- Job: holds the servo that bends a robot's wrist, on the forearm's outer side.
- Datum: the wrist's axis where it crosses the forearm's; x outward, z up the forearm.
- Servo: case 40.4 x 20 mm, 26.7 mm deep below its ears; ear holes 49.5 x 10 mm apart. Its output lies on the wrist's axis and points inward, with the ears' underside at x 21. The lead leaves at the output's end of the case and must get out toward z 44.
- Hand: swings 45° each way. Its hinge fills the space up to x 10, and further out it has a hollow of 25.6 mm radius about the axis.
- Forearm: a wall inboard of the cuff, from x 1 to x 10.3, has 3.9 mm holes at y ±12, z 52. Outside that wall lies a recess for the cuff, 38.4 mm wide and up to z 62.2; from x 16.8 outward the forearm is cut away over its full width, up to z 68.2.
- Load: 3.2 N m at stall; hand and load weigh 0.8 kg.
- 20 a year, indoors.

The hand swings round the cuff's lower end, so that end is a cylinder of 25 mm radius, 0.6 mm clear of the hand's hollow. Above it the cuff widens into a box up to z 68 that the forearm's screws can reach.

The servo drops in from the inner side, and its ears rest on a ledge at x 21. The pocket ends at x 48, which leaves a 2 mm outer wall at x 50. The inner face is at x 10.5, half a millimetre from the hinge.

The lead starts at the wrong end, so the pocket has 1.5 mm of room round the case. The three cores lie flat in it and leave by a slot at the top.

Two 3.5 mm screws from the forearm bite about 15 mm deep. If they alone held the servo's stall torque, each would carry 3.2 / 0.024 = 133 N.

It is filament-printed in PETG on its flat outer face, with the pocket open upward and free of supports.

CAD program (build123d, mm):

```python
"""Wrist cuff. The servo's lead leaves at the output end, and lies round the case to the slot at the far end."""

import math
from build123d import *

ADD = Mode.ADD
CUT = Mode.SUBTRACT
GAP = 0.3  # running clearance between prints
SERVO = dict(length=40.4, width=20, ears=54.5, holes=(49.5, 10), hole=4.4, up=10, down=26.7, end=10.1, collar=(13, 1.6), top=15.4)
EAR_T = 2.5
LEAD_ROOM, LEAD_NOTCH = 1.2, 3.3  # round a standard servo's case for its lead, and at its output end for the lead's grommet
BARREL_R = 25
BARREL_OUT = 50
TONGUE = (-4, 10)
CUFF_X, CUFF_TOP = 17, 68
WRIST_EARS_X = 21
WAY = {"X": (1, 0, 0), "Y": (0, 1, 0), "Z": (0, 0, 1)}


def plane(axis, at):
    """The sketch plane across an axis. It shows (y, z) for X, (x, z) for Y and (x, y) for Z."""
    return {"X": Plane.YZ.offset(at), "Y": Plane.XZ.offset(-at), "Z": Plane.XY.offset(at)}[axis]


def spot(axis, at, u, v):
    return {"X": (at, u, v), "Y": (u, at, v), "Z": (u, v, at)}[axis]


def along(origin, z):
    return Plane(origin, z_dir=z).location


class Via(tuple):
    """In an outline: a point that the arc between its two neighbours passes."""


def outline(points):
    """A face from corners (u, v), rounded corners (u, v, radius) and Via points."""
    path = []
    for k, p in enumerate(points):
        if len(p) == 3:
            here, before, after = (Vector(q[0], q[1]) for q in (p, points[k - 1], points[(k + 1) % len(points)]))
            a, b = (before - here).normalized(), (after - here).normalized()
            half = math.acos(a.dot(b)) / 2
            path += [here + a * (p[2] / math.tan(half)), Via(here + (a + b).normalized() * (p[2] / math.sin(half) - p[2])), here + b * (p[2] / math.tan(half))]
        else:
            path.append(p if isinstance(p, Via) else Vector(*p))
    edges = []
    for k, p in enumerate(path):
        then, last = path[(k + 1) % len(path)], path[(k + 2) % len(path)]
        if isinstance(then, Via):
            edges.append(Edge.make_three_point_arc(p, tuple(then), last))
        elif not isinstance(p, Via) and (then - p).length > 1e-6:
            edges.append(Edge.make_line(p, then))
    return Face(Wire(edges))


def both_sides(points):
    """An outline that is symmetric about v, from its half at +u."""
    return [*points, *(type(p)((-p[0], *p[1:])) for p in reversed(points))]


def prism(axis, start, end, points, mode=ADD):
    extrude(plane(axis, start) * outline(points), amount=abs(end - start), dir=Vector(WAY[axis]) * math.copysign(1, end - start), mode=mode)


def block(x, y, z, mode=ADD, r=0):
    """A box between pairs of coordinates, its upright edges rounded by r."""
    prism("Z", *z, [(u, v, r) if r else (u, v) for u, v in ((x[0], y[0]), (x[1], y[0]), (x[1], y[1]), (x[0], y[1]))], mode)


def about(half):
    return -half, half


def rod(axis, start, end, d, spots=((0, 0),), mode=ADD):
    with Locations(*(Plane(spot(axis, (start + end) / 2, u, v), z_dir=WAY[axis]).location for u, v in spots)):
        Cylinder(d / 2, abs(end - start), mode=mode)


def bore(axis, start, end, d, spots=((0, 0),)):
    rod(axis, start, end, d, spots, CUT)


def turned(axis, profile, at=(0, 0), mode=ADD):
    """Revolves an outline of (radius, place along the axis)."""
    centre, across = Vector(spot(axis, 0, *at)), Vector(spot(axis, 0, 1, 0))
    revolve(Plane(centre, x_dir=across, z_dir=across.cross(Vector(WAY[axis]))) * outline(profile), Axis(centre, WAY[axis]), mode=mode)


SCREW_SIZES = {  # thread, clearance hole, pilot hole, head, head's height
    "2.2": (2.2, 2.5, 1.7, 4.2, 1.8), "2.9": (2.9, 3.3, 2.3, 5.5, 2.4), "3.5": (3.5, 3.9, 2.8, 6.6, 2.9), "4.2": (4.2, 4.6, 3.3, 8, 3.5),
    "M2": (2, 2.4, 2, 4, 1.6), "M3": (3, 3.4, 3, 5.6, 2.4), "M4": (4, 4.5, 4, 8, 3.1), "M5": (5, 5.5, 5, 9.5, 3.7)}


class Screws:
    """A set of like pan-head screws: their heads bear at `head` on an axis, and their shanks point along it (way 1) or against it (-1)."""

    def __init__(self, size, length, axis, head, way, spots):
        self.size, self.length, self.axis, self.head, self.way, self.spots = size, length, axis, head, way, spots
        _, self.clearance, self.pilot, self.head_d, _ = SCREW_SIZES[size]

    def holes(self, sunk=0):
        """Clearance holes, counterbored so far behind the heads."""
        bore(self.axis, self.head, self.head + self.way * self.length, self.clearance, self.spots)
        if sunk:
            bore(self.axis, self.head, self.head - self.way * sunk, self.head_d + 0.8, self.spots)

    def pilots(self, more=1.5):
        bore(self.axis, self.head, self.head + self.way * (self.length + more), self.pilot, self.spots)

    def moved(self, along=0, u=0, v=0):
        """The same screws, seen from another origin."""
        return Screws(self.size, self.length, self.axis, self.head + along, self.way, [(a + u, b + v) for a, b in self.spots])


def servo_holes(servo):
    middle = servo["end"] - servo["length"] / 2
    return sorted({(middle + s * servo["holes"][0] / 2, t * servo["holes"][1] / 2) for s in (-1, 1) for t in (-1, 1)})


def servo_span(servo, key="length"):
    """Along the case, from the output: the window for the case, or for its "ears"."""
    middle = servo["end"] - servo["length"] / 2
    return middle - servo[key] / 2 - GAP, middle + servo[key] / 2 + GAP


CUFF_SCREWS = Screws("3.5", 25, "X", 1, 1, [(y, 52) for y in (-12, 12)])
WRIST_SERVO_SCREWS = Screws("3.5", 13, "X", WRIST_EARS_X - EAR_T, 1, [(y, -x) for x, y in servo_holes(SERVO)])


def cuff_body(room=0, mode=ADD):
    """The box on the forearm's outer side that holds the wrist servo."""
    block((TONGUE[1] + 0.5 - room, CUFF_X), about(19 + room), (0, CUFF_TOP - 6 + room), mode)
    if room:
        block((CUFF_X - room, 60), about(50), (0, CUFF_TOP + room), mode)
    else:
        loft([Plane.XY.offset(z) * outline([(CUFF_X, -y), (BARREL_OUT - 4, 4 - y), (BARREL_OUT, 8 - y), (BARREL_OUT, y - 8), (BARREL_OUT - 4, y - 4), (CUFF_X, y)]) for z, y in ((17, 28), (CUFF_TOP, 36))])


y, floor = SERVO["width"] / 2 + GAP, WRIST_EARS_X + SERVO["down"] + GAP
far, near = (-u for u in servo_span(SERVO))
with BuildPart() as cuff:
    turned("X", [(0, TONGUE[1] + 0.5), (BARREL_R, TONGUE[1] + 0.5), (BARREL_R, BARREL_OUT - 1.2), (BARREL_R - 1, BARREL_OUT), (0, BARREL_OUT)])
    cuff_body()
    block((0, WRIST_EARS_X), about(y), [-u for u in servo_span(SERVO, "ears")], CUT)
    block((0, floor), about(y + LEAD_ROOM), (near - LEAD_ROOM, far + LEAD_ROOM), CUT)
    prism("X", 0, floor, both_sides([(LEAD_NOTCH, near - LEAD_NOTCH, 2), (LEAD_NOTCH, 0)]), CUT)
    block((0, floor - 2), about(1.5), (30, 47), CUT)
    bore("X", 0, WRIST_EARS_X - EAR_T, 7.4, WRIST_SERVO_SCREWS.spots)
    WRIST_SERVO_SCREWS.pilots()
    CUFF_SCREWS.pilots()

result = cuff.part
```
